- Cover for the encoder at the back of a servo motor; it also carries the encoder's connector.
- Datum: the rear face of the motor's end plate.
- The plate offers a centring ring, 74.94 mm outside and 4 mm high, and M4 threads at (±34, ±34) mm. A flat gasket, 0.8 mm thick when squeezed, goes between.
- Inside: an encoder 48 mm across, reaching back 25 mm; its plug and seven folded wires need room to 40 mm. Its spring mount has an ear on each side, reaching 36.2 mm from the axis; the ears' screw heads reach 35.8 mm from the axis and 6.7 mm behind the plate.
- Connector: points up, centred 27 mm behind the plate; 32 mm square flange, M3 holes 25 mm apart, 21 mm hole; its solder cups hang 8 mm below the flange.
- Room: at most 60 mm behind the plate and 90 mm from the axis.
- IP65, -20 to 40 °C, knocks during handling.
- 3,000 a year.

The cap is a thin-walled pot with a connector face on one side. At 3,000 a year, die casting in A380 forms it almost complete; only mouth, connector face and holes are machined.

The drum is 78 mm across at its closed end with a wall of about 3 mm. It is 46 mm long, which leaves 43 mm inside for encoder and wires. The outside has 1° of draft and the room 1.5°, both widening to the mouth, so the cap leaves the die along its axis.

A 38 mm wide boss rises to a flat 50.5 mm above the axis, which gives the 32 mm connector flange a full sealing face. Its wall is about 5.5 mm there, for the M3 threads. These go right through into the room, so the screws go in with thread lock, which also seals them for IP65.

The mouth is bored 75 mm, 4 mm deep, to sit on the ring. A foot 5 mm thick and 86 mm square takes the M4 screws and presses the gasket. Eleven thin fins stand on each side and below.

The part in build123d (millimetres):

```python
"""Encoder cap.

z = 0 is the cap's mouth, 0.8 mm behind the plate's rear face; z points to the motor, y up.
The Z_ stations and the first figure of SIGNAL count from the motor's front mounting face, 284 mm ahead of the plate's rear face.
"""

from math import radians, tan
from build123d import *

GASKET_GAP = 0.8
CLEAR = {2: 2.2, 2.5: 2.9, 3: 3.4, 4: 4.5, 5: 5.5, 6: 6.6, 8: 9}
FLANGE_T, HOUSING_L, MIDDLE_T, BRAKE_HOUSING_L, REAR_T, CAP_L = 20, 172, 10, 73, 9, 46
Z_HOUSING = -FLANGE_T
Z_MIDDLE = Z_HOUSING - HOUSING_L
Z_BRAKE = Z_MIDDLE - MIDDLE_T
Z_REAR = Z_BRAKE - BRAKE_HOUSING_L
Z_ENCODER = Z_REAR - REAR_T
Z_CAP = Z_ENCODER - GASKET_GAP
CAP_R, CAP_WALL, CAP_DRAFT = 39, 3, 1.5
CAP_FINS, CAP_FIN_PITCH, CAP_FIN_T, CAP_FIN_OUT = 11, 4, 1.4, 42
BOSS_W, BOSS_TOP, BOSS_WALL = 38, 50.5, 5
CAP_FOOT, CAP_FOOT_T, CAP_SCREW_AT = 84, 5, 34
CAP_PILOT_D = 75
CAP_PILOT_H = 4
SIGNAL = (-311, 32, 25, 3.5, 21)


def square_of(side):
    return [(sx * side / 2, sy * side / 2) for sx, sy in ((1, 1), (-1, 1), (-1, -1), (1, -1))]


def half_section(points):
    """A turned profile of (radius, z) corners, to revolve about z."""
    with BuildSketch(Plane.XZ) as section:
        with BuildLine():
            Polyline(*points, close=True)
        make_face()
    return section.sketch


def top_face(y, x, z):
    """A place on a face that looks up."""
    return Location((x, y, z), (-90, 0, 0))


CAP_SCREWS = square_of(2 * CAP_SCREW_AT)


def cap_casting(stock=0.0):
    """The cap as it leaves the die, with stock on the mouth and on the connector face."""
    lean = tan(radians(1))
    with BuildPart() as cap:
        with BuildSketch(Plane.XY.offset(-CAP_L)):
            Circle(CAP_R)
            with Locations((0, (BOSS_TOP + stock) / 2)):
                Rectangle(BOSS_W, BOSS_TOP + stock)
        extrude(amount=CAP_L - CAP_FOOT_T, taper=-1)
        with BuildSketch(Plane.XY.offset(-CAP_L)):
            for side in (0, 180, 270):
                with Locations(*[Rot(0, 0, side) * Pos(CAP_FIN_OUT - 5.5, (k - CAP_FINS // 2) * CAP_FIN_PITCH) for k in range(CAP_FINS)]):
                    RectangleRounded(11, CAP_FIN_T, 0.5)
        extrude(amount=CAP_L - CAP_FOOT_T, taper=-0.6)
        with BuildSketch(Plane.XY.offset(-CAP_FOOT_T)):
            RectangleRounded(CAP_FOOT + 2, CAP_FOOT + 2, 8)
            with Locations((0, (BOSS_TOP + stock + CAP_L * lean) / 2)):
                Rectangle(BOSS_W + 4, BOSS_TOP + stock + CAP_L * lean)
        extrude(amount=CAP_FOOT_T + stock, taper=-2)
        add(cap_room(), mode=Mode.SUBTRACT)
    return cap.part


def cap_room():
    with BuildPart() as room:
        with BuildSketch(Plane.XY.offset(CAP_WALL - CAP_L)) as floor:
            Circle(CAP_R - CAP_WALL - 0.2)
            with Locations((0, (BOSS_TOP - BOSS_WALL - 1) / 2)):
                Rectangle(BOSS_W - 2 * CAP_WALL - 1, BOSS_TOP - BOSS_WALL - 1)
            fillet(floor.vertices().filter_by_position(Axis.Y, 20, BOSS_TOP), 1.6)
        extrude(amount=CAP_L, taper=-CAP_DRAFT)
        fillet(room.edges().group_by(Axis.Z)[0], 1)
    return room.part


with BuildPart() as cap:
    add(cap_casting())
    split(bisect_by=Plane.XZ.offset(-BOSS_TOP), keep=Keep.TOP)
    r = CAP_PILOT_D / 2
    revolve(half_section([(0, 0), (r, 0), (r, -CAP_PILOT_H), (0, -CAP_PILOT_H)]), Axis.Z, mode=Mode.SUBTRACT)
    with Locations(*CAP_SCREWS):
        Hole(CLEAR[4] / 2)
    with Locations(top_face(BOSS_TOP, 0, SIGNAL[0] - Z_CAP)):
        Hole(SIGNAL[4] / 2, BOSS_WALL + 3)
        with Locations(*square_of(SIGNAL[2])):
            Hole(1.5, BOSS_WALL + 3)

result = cap.part
```
